- Body of a right-angle driven tool holder. Datum: crossing of the axes; X toward the cutter, Z toward the turret.
- Turret face at Z 60: M8 bolts on a 58 square, at 35 N m; four keys 15 wide along X and Y, held by M5 screws at X ±35 and Y ±31; coolant ports at (29, -16.5) and (-29, 16.5), with 7.5 x 2 O-rings, 20 bar, either one live.
- Spindle bearing cups: 47 diameter, back at X 33; 40 diameter, back at X -30.25. A gear on the spindle is 48 across up to X -23.5, 43 at X -26 and 30 behind that; it enters from the turret side.
- Sleeve along Z: pilots 49 (Z 27.5 to 43.5) and 50 (to 56.5), flange 53 on a 1.5 mm washer; O-rings at Z 30 and 40; locked by three cone screws, an M5 from +X at Y -7, Z 45, and two M6 from -Y at X ±10, Z 48. A second gear, 48 across, turns on its shaft below it, Z 15.6 to 26.
- Coolant nipple M8 x 1, facing +X, at Y -16.5, Z 45.
- Grease plug M6 in the -Y side, at X 13, Z 14.
- Covers: four M4 on a 63 circle in front, at 45 degrees to Y and Z; six M5 on a 52 circle behind, the first straight above the axis. O-rings under them: 48 x 1.5 in front, 41 x 1.5 behind.
- Loads at X 126: 3,125 N sideways, 1,500 N rearward.
- Room: 85 wide, down to Z -45.
- 1,000 a year.

Two precise bores must cross beside four bolts, so I want a stiff, sound body: 42CrMo4 at 30 HRC, milled from block, stress relieved and ground. At 1,000 a year a casting would save little, as nearly every face is cut anyway.

- Bolt heads sit in 14 mm recesses at Z -26, below the spindle bore. Level with its axis, the recesses would break into it.
- The front cup's corner has 2.3 mm of wall to a bolt hole. Both cup seats are therefore ground with the housing bolted down as in use.
- The gear chamber is 49.5 across, stepped down to 45 at its rear to clear the bolt holes.
- The sleeve's bore is 48.5 below the pilots, so the 48 mm gear passes.
- A groove 63 across, Z 33 to 37, joins both coolant inlets round the sleeve. A straight hole between them would cross the sleeve.
- The key slots are 7.5 deep and run under the sleeve's flange, where levers can lift it.

CAD program (CadQuery, mm):

```python
"""Housing."""

import cadquery as cq
from math import radians, tan

LENGTH, WIDTH, FACE, BELOW = 83, 75, 60, 34.5
END, SIDE = LENGTH / 2, WIDTH / 2
CORNER, EDGE, BEVEL_W, BEVEL_ANGLE = 6, 0.5, 14, 30
BEVEL_H = BEVEL_W * tan(radians(BEVEL_ANGLE))
NOSE, NOSE_D, NOSE_CHAMFER = 51, 82, 1
BOLT_SQUARE = 58
BOLT_HOLE = 9
BOLT_RECESS = 14
BOLT_SEAT = -26
CORE, DRILL_POINT = {4: 3.3, 5: 4.2, 6: 5}, 70  # tap drills, and half their point angle
KEY_W = 15
KEY_SUNK = 7.5
KEY_SCREW = 6.5
KEY_TAP, KEY_DRILL = 7, 9
B32005 = (25, 47, 15, 15, 11.5)
B30203 = (17, 40, 13.25, 12, 11)
GEAR_D = 48
HUB = 26
FRONT_SHOULDER, FRONT_ABUTMENT, REAR_SHOULDER, ABUTMENT, LEAD_IN = 33, 41, -30.25, 35, 0.5
CHAMBER, CHAMBER_FRONT = [(45, -27), (47.5, -25.75), (49.5, -24.5)], 5  # (diameter, rear end), stepped to clear the bolt holes
FLANGE_RECESS = 53.5
FLANGE = FACE - 3.5
WASHER_T = 1.5  # under the flange, ground to suit: it sets the backlash from outside
SEAT_FLOOR, SEAT_HOLE, LOWER_PILOT, UPPER_PILOT, PILOT_STEP = 4, GEAR_D + 0.5, 49, 50, 43.5
PILOT_LEAD_IN = 0.2
GALLERY, GALLERY_LEAD = (63, 33, 37), 0.8  # a groove round the sleeve, which both inlets open into
FRONT_SCREWS = (31.5, 4, 45)
FRONT_TAP = 8.5
FRONT_DRILL = 10.5
REAR_SCREWS = (26, 6, 0)
REAR_TAP = 6.5
REAR_DRILL = 8
RING_RECESS = 1.2
FRONT_RING = 51
REAR_RING = 44
INLET_X, INLET_Y, INLET_D, INLET_RECESS, INLET_RECESS_DEPTH, INLET_DEPTH = 29, 16.5, 7, 11.2, 1.6, FACE - GALLERY[1]
COOLANT_Z = FACE - 15
PORT_D, PORT_DEPTH, PORT_TAP = 7, END - INLET_X - 1, 8
GREASE_X, GREASE_Z, GREASE_TAP, GREASE_DRILL = 13, 14, 11, 21
LOCK_X, LOCK_Z, FRONT_LOCK_Y = 10, FACE - 12, -7
LOCK_DRILL = 19.5
PORT_THREAD = (8, 1, -7.5, -2.5)


def cone_length(large, small, half_angle):
    return (large - small) / 2 / tan(radians(half_angle))


SPINDLE_BORE = [(REAR_RING, -END), (REAR_RING, RING_RECESS - END),
                (B30203[1] + 2 * LEAD_IN, RING_RECESS - END), (B30203[1], RING_RECESS - END + LEAD_IN), (B30203[1], REAR_SHOULDER),
                (ABUTMENT, REAR_SHOULDER), (ABUTMENT, CHAMBER[0][1]), (FRONT_ABUTMENT, CHAMBER[0][1]), (FRONT_ABUTMENT, FRONT_SHOULDER),
                (B32005[1], FRONT_SHOULDER), (B32005[1], NOSE - RING_RECESS - LEAD_IN), (B32005[1] + 2 * LEAD_IN, NOSE - RING_RECESS),
                (FRONT_RING, NOSE - RING_RECESS), (FRONT_RING, NOSE)]
SLEEVE_BORE = [(SEAT_HOLE, SEAT_FLOOR), (SEAT_HOLE, HUB), (LOWER_PILOT, HUB), (LOWER_PILOT, PILOT_STEP - 1.5), (UPPER_PILOT, PILOT_STEP),
               (UPPER_PILOT, FLANGE - WASHER_T - PILOT_LEAD_IN), (UPPER_PILOT + 2 * PILOT_LEAD_IN, FLANGE - WASHER_T),
               (FLANGE_RECESS, FLANGE - WASHER_T), (FLANGE_RECESS, FACE)]
GALLERY_ROOM = [(LOWER_PILOT, GALLERY[1] - GALLERY_LEAD), (LOWER_PILOT + 1, GALLERY[1]), (GALLERY[0], GALLERY[1]),
                (GALLERY[0], GALLERY[2]), (LOWER_PILOT + 1, GALLERY[2]), (LOWER_PILOT, GALLERY[2] + GALLERY_LEAD)]


def turned(contour):
    """A round body about Z, from its contour of (diameter, z)."""
    points = [(d / 2, z) for d, z in contour if d]
    return (
        cq.Workplane("XZ")
        .polyline([(0, contour[0][1]), *points, (0, contour[-1][1])])
        .close()
        .revolve(360, (0, 0, 0), (0, 1, 0))
    )


def drilled(places, d, depth, thread=None, thread_depth=0):
    """The room of drilled holes with their points, and of their threads, from the workplane down."""
    tapped = [(d, -thread_depth), (thread, -thread_depth)] if thread else []
    room = turned([(0, -depth - cone_length(d, 0, DRILL_POINT)), (d, -depth), *tapped, (thread or d, 0)]).val()
    return places.eachpoint(lambda loc: room.moved(loc), True)


half = [(SIDE - BEVEL_W, -BELOW), (SIDE, BEVEL_H - BELOW), (SIDE, FACE)]
housing = (
    cq.Workplane("YZ")
    .polyline([*half, *[(-y, z) for y, z in reversed(half)]])
    .close()
    .extrude(END, both=True)
)

nose = (
    cq.Workplane("YZ", origin=(END, 0, 0))
    .circle(NOSE_D / 2)
    .extrude(NOSE - END)
    .intersect(cq.Workplane("XY").box(3 * NOSE, WIDTH, 2 * BELOW))
)
housing = housing.union(nose).faces(">X").edges().chamfer(NOSE_CHAMFER)

corner_cuts = (
    cq.Workplane("XY", origin=(0, 0, BELOW))
    .rarray(LENGTH, WIDTH, 2, 2)
    .polygon(4, 2 * CORNER)
    .extrude(FACE - BELOW)
)
housing = housing.cut(corner_cuts).faces(">Z").edges().chamfer(EDGE)

housing = housing.cut(turned(SPINDLE_BORE).rotate((0, 0, 0), (0, 1, 0), 90))
for d, rear in CHAMBER:
    housing = housing.cut(cq.Workplane("YZ", origin=(rear, 0, 0)).circle(d / 2).extrude(CHAMBER_FRONT - rear))
housing = housing.cut(turned(SLEEVE_BORE)).cut(turned(GALLERY_ROOM))

bolts = cq.Workplane("XY", origin=(0, 0, -BELOW)).rarray(BOLT_SQUARE, BOLT_SQUARE, 2, 2)
housing = housing.cut(bolts.circle(BOLT_HOLE / 2).extrude(BELOW + FACE))
housing = housing.cut(bolts.circle(BOLT_RECESS / 2).extrude(BELOW + BOLT_SEAT))

radius, count, start = FRONT_SCREWS
front_screws = cq.Workplane("YZ", origin=(NOSE, 0, 0)).polarArray(radius, start, 360, count)
housing = housing.cut(drilled(front_screws, CORE[4], FRONT_DRILL, 4, FRONT_TAP))
radius, count, start = REAR_SCREWS
rear_screws = cq.Workplane(cq.Plane((-END, 0, 0), (0, 0, 1), (-1, 0, 0))).polarArray(radius, start, 360, count)
housing = housing.cut(drilled(rear_screws, CORE[5], REAR_DRILL, 5, REAR_TAP))

# key slots; they run under the flange, where two levers lift the sleeve out
top = cq.Workplane("XY", origin=(0, 0, FACE))
housing = housing.cut(top.rect(LENGTH, KEY_W).extrude(-KEY_SUNK))
housing = housing.cut(cq.Workplane("XY", origin=(0, 0, FACE)).rect(KEY_W, WIDTH).extrude(-KEY_SUNK))
key_screws = cq.Workplane("XY", origin=(0, 0, FACE - KEY_SUNK)).pushPoints(
    [(END - KEY_SCREW, 0), (0, SIDE - KEY_SCREW), (KEY_SCREW - END, 0), (0, KEY_SCREW - SIDE)]
)
housing = housing.cut(drilled(key_screws, CORE[5], KEY_DRILL, 5, KEY_TAP))

# coolant inlets
inlets = cq.Workplane("XY", origin=(0, 0, FACE)).pushPoints([(INLET_X, -INLET_Y), (-INLET_X, INLET_Y)])
housing = housing.cut(drilled(inlets, INLET_D, INLET_DEPTH))
housing = housing.cut(inlets.circle(INLET_RECESS / 2).extrude(-INLET_RECESS_DEPTH))

# nozzle port, into the front inlet
port = cq.Workplane("YZ", origin=(END, -INLET_Y, COOLANT_Z))
housing = housing.cut(drilled(port, PORT_D, PORT_DEPTH, PORT_THREAD[0], PORT_TAP))

# M5 lock screw
housing = housing.cut(cq.Workplane("YZ", origin=(END, FRONT_LOCK_Y, COOLANT_Z)).circle(2.5).extrude(-LOCK_DRILL))

# M6 lock screws
housing = housing.cut(
    cq.Workplane("XZ", origin=(0, -SIDE, 0))
    .pushPoints([(-LOCK_X, LOCK_Z), (LOCK_X, LOCK_Z)])
    .circle(3)
    .extrude(-LOCK_DRILL)
)
grease = cq.Workplane("XZ", origin=(GREASE_X, -SIDE, GREASE_Z))
housing = housing.cut(drilled(grease, CORE[6], GREASE_DRILL, 6, GREASE_TAP))

result = housing
```
